- Holds a triangular lifting ring on a pot lid, so that it can turn from flat on one side, through upright, to flat on the other.
- Datum: the lid's flat top, titanium sheet of 0.4 mm, over 50 mm across. No holes allowed in it.
- The ring's base is 1.5 mm wire with its axis 0.75 mm above the datum. It is straight for 13 mm, then bends up into sides at 60°.
- The base is split in the middle. Both ends are bent 0.55 mm out of line, toward the ring's apex.
- Upright, these ends must be squeezed so that the ring stays up. Flat, they must lie free.
- The ring is pulled upward with 5 N.
- Steam and scouring; bare metal.
- 50,000 a year.

With no holes in the lid, the clip is spot welded to it: titanium grade 2 strip, 0.5 mm thick, with a tunnel across its middle and a flat wing on each side.

The tunnel's section does the holding. It is 1.75 mm high, so an upright ring has 0.25 mm for ends that are 0.55 mm out of line, and they press on the roof by 0.3 mm. Flanks at 45° make it wider than high. There the flat ring has 0.9 mm of side play, and its ends lie free.

Along the wire the clip measures 12.5 mm, just short of the 13 mm straight, so the ring's bends keep it from sliding out. Across the wire it is 15 mm, which leaves about 4.6 mm of flat wing for each weld, 5 mm from the middle.

A 5 N pull on a 10 mm span gives 5 × 10 / 4 / 0.52 = 24 MPa. Upright, the squeezed ends add up to an estimated 18 N: 23 × 10 / 4 / 0.52 = 111 MPa, against a yield near 350 MPa. The strip is blanked and formed in a die, with root radii of two thicknesses.

CAD program (OpenSCAD, mm):

```openscad
// Ring clip.

$fn = 96;

DENT_D = 2; // the dimple that the electrode leaves at each spot weld
DENT_DEPTH = 0.1;
CUP_R = 40;
RING_D = 1.5;
CLIP_T = 0.5;
CLIP_L = 15;
CLIP_W = 12.5;
CLIP_CORNER = 2;
CLIP_ROOT_R = 2 * CLIP_T;
CLIP_WELD = 5; // spot welds from the middle
TUNNEL_H = RING_D + 0.25;
TUNNEL_R = 1.25; // wider than high: the ends of the flat ring lie free, so it lifts without tipping the lid
TUNNEL_FLANK = 45;

eps = 0.01;

// A weld dimple in a face at x = 0.
module dent() {
    r = (pow(DENT_D, 2) / 4 + pow(DENT_DEPTH, 2)) / (2 * DENT_DEPTH);
    rotate([0, 90, 0])
        rotate_extrude()
            intersection() {
                translate([0, r - DENT_DEPTH])
                    circle(r, $fn = 360);
                translate([0, -2 * DENT_DEPTH])
                    square([DENT_D, 2 * DENT_DEPTH + eps]);
            }
}

// Profile of what the clip lies on: the lid's crown at x = 0, with a ridge for the ring, all raised by lift.
module clip_seat(lift = 0) {
    crown_x = TUNNEL_H - TUNNEL_R;
    crown_r = TUNNEL_R + lift;
    apex = TUNNEL_H + TUNNEL_R * (1 / cos(TUNNEL_FLANK) - 1);
    root_x = CLIP_ROOT_R + CLIP_T;
    root_y = apex / tan(TUNNEL_FLANK) + root_x * tan(TUNNEL_FLANK / 2);
    root_r = root_x - lift;
    steps = ceil($fn * TUNNEL_FLANK / 360);

    function root(angle, side) =
        [root_x - root_r * cos(angle), side * (root_y - root_r * sin(angle))];

    function crown(angle) =
        [crown_x + crown_r * cos(angle), crown_r * sin(angle)];

    polygon(concat(
        [[-1, -CLIP_L], [lift, -CLIP_L]],
        [for (i = [0:steps]) root(TUNNEL_FLANK * i / steps, -1)],
        [for (i = [-steps:steps]) crown(TUNNEL_FLANK * i / steps)],
        [for (i = [steps:-1:0]) root(TUNNEL_FLANK * i / steps, 1)],
        [[lift, CLIP_L], [-1, CLIP_L]]
    ));
}

module blank() {
    translate([-eps, 0, 0])
        rotate([90, 0, 90])
            linear_extrude(2 * CUP_R)
                offset(r = CLIP_CORNER)
                    offset(delta = -CLIP_CORNER)
                        square([CLIP_L, CLIP_W], center = true);
}

// Strip formed over the seat: it faces +x, and its channel runs along z
difference() {
    intersection() {
        linear_extrude(2 * CLIP_W, center = true)
            difference() {
                clip_seat(CLIP_T);
                clip_seat();
            }
        blank();
    }

    for (side = [-1, 1])
        translate([CLIP_T, side * CLIP_WELD, 0])
            dent();
}
```
